A motor stator loses about 1.5 kW, which water must carry away between it and its housing. Design the sleeve between them. Datum: its front end; angles about the axis.

- Stator core: 90.05 mm across, 140 mm long, front face at 32 mm, pushed in from the rear. The sleeve holds it against 12.15 N·m, hot or cold.
- Winding heads: 84 mm across, 24 mm beyond each core end.
- Housing bore: 98 mm, with 210 mm of length. The sleeve slides in cold with the stator already fitted.
- Water at 3 bar and up to 6 L/min enters through the housing at 25 to 31 mm, 180°. It leaves at 179 to 185 mm, 202°.
- No water may pass either end.
- A 3.5 mm dog screw locates the sleeve at 4 mm, 90°.
- Quantity: 600 a year.

The sleeve is turned and grooved from stainless 420 tube, since it stands in water. Its 90 mm bore is shrunk on the core with 0.05 mm of interference. That stretches it by at most 0.05 / 90 × 200,000 = 111 MPa, and a hot stator only grips harder. An 88 mm step stops the core at 32 mm and clears the winding head by 2 mm.

Eight channels, 17 mm wide and 2 mm deep, go round the outside with 2 mm of wall under them. A milled flat on each land lets the water cross to the next channel. The flats alternate between 0° and 180°, so water has to go round each time. Each opening, like each channel, has about 34 mm² of section.

The outside is 97.92 mm, a slip fit that allows for the swelling from the shrink. Two O-rings at each end seal it, and a 3.6 mm hole takes the dog.

The model, in FreeCAD:

```python
"""Cooling sleeve. Water runs round each channel and crosses to the next over a flat, on alternate sides."""

import FreeCAD as App
import Part
from FreeCAD import Vector

RUN = 0.1
GROOVE_W = {1.5: 2, 2: 2.65, 2.5: 3.15}  # by the O-ring's cord
BARREL_AT = 103
WATER_IN = 208
BARREL_BORE = 98
SPIGOT_L = 5
JACKET_PLAY = 0.5
JACKET_D, JACKET_ROOT_D = BARREL_BORE - 0.08, 94.7  # a slip fit, also once the stator has swelled the sleeve by 0.04
JACKET_KEY = 298
JACKET_KEY_Z = 4
DOG_D = 3.5
STATOR_STOP_D = 88
JACKET_AT = BARREL_AT + SPIGOT_L
SUPPORT_AT = 318
CHANNELS, CHANNEL_W, CHANNEL_PITCH, CHANNEL_D, FIRST_CHANNEL = 8, 17, 22, 94, 19.5
JACKET_SEALS = (9, 15, 197, 204)
CORE_AT = 140
STATOR_D = 90
JACKET_L = SUPPORT_AT - JACKET_PLAY - JACKET_AT

Z = Vector(0, 0, 1)


def groove(face_d, root_d, start, end):
    at = Vector(0, 0, start)
    outer = Part.makeCylinder(face_d / 2, end - start, at)
    return outer.cut(Part.makeCylinder(root_d / 2, end - start, at))


def seal_groove(face_d, root_d, middle, cord):
    return groove(face_d, root_d, middle - GROOVE_W[cord] / 2, middle + GROOVE_W[cord] / 2)


# Turned body, with its chamfers drawn into the section
edge = 0.5
outside, stop, bore = JACKET_D / 2, STATOR_STOP_D / 2, STATOR_D / 2
step = CORE_AT - JACKET_AT
section = [
    (stop, 0),
    (outside - edge, 0),
    (outside, edge),
    (outside, JACKET_L - edge),
    (outside - edge, JACKET_L),
    (bore + edge, JACKET_L),
    (bore, JACKET_L - edge),
    (bore, step),
    (stop, step),
    (stop, 0),
]
profile = Part.Face(Part.makePolygon([Vector(x, 0, z) for x, z in section]))
part = profile.revolve(Vector(0, 0, 0), Z, 360)

for z in JACKET_SEALS:
    part = part.cut(seal_groove(BARREL_BORE + 1, JACKET_ROOT_D, z, 2))
for z in (FIRST_CHANNEL + k * CHANNEL_PITCH for k in range(CHANNELS)):
    part = part.cut(groove(BARREL_BORE + 1, CHANNEL_D, z, z + CHANNEL_W))

# Flats between the channels
reach = CHANNEL_D / 2 + 0.1
for k in range(CHANNELS - 1):
    start = FIRST_CHANNEL + k * CHANNEL_PITCH + CHANNEL_W
    end = FIRST_CHANNEL + (k + 1) * CHANNEL_PITCH
    flat = Part.makeBox(reach, 3 * reach, end - start, Vector(reach, -1.5 * reach, start))
    flat.rotate(Vector(0, 0, 0), Z, 180 * (k % 2))
    part = part.cut(flat)

# Dog hole, from the outside inwards
dog_hole = Part.makeCylinder((DOG_D + RUN) / 2, 7, Vector(BARREL_BORE / 2, 0, JACKET_KEY_Z), Vector(-1, 0, 0))
dog_hole.rotate(Vector(0, 0, 0), Z, JACKET_KEY - WATER_IN)
part = part.cut(dog_hole)

result = part.removeSplitter()
Part.show(result)
```
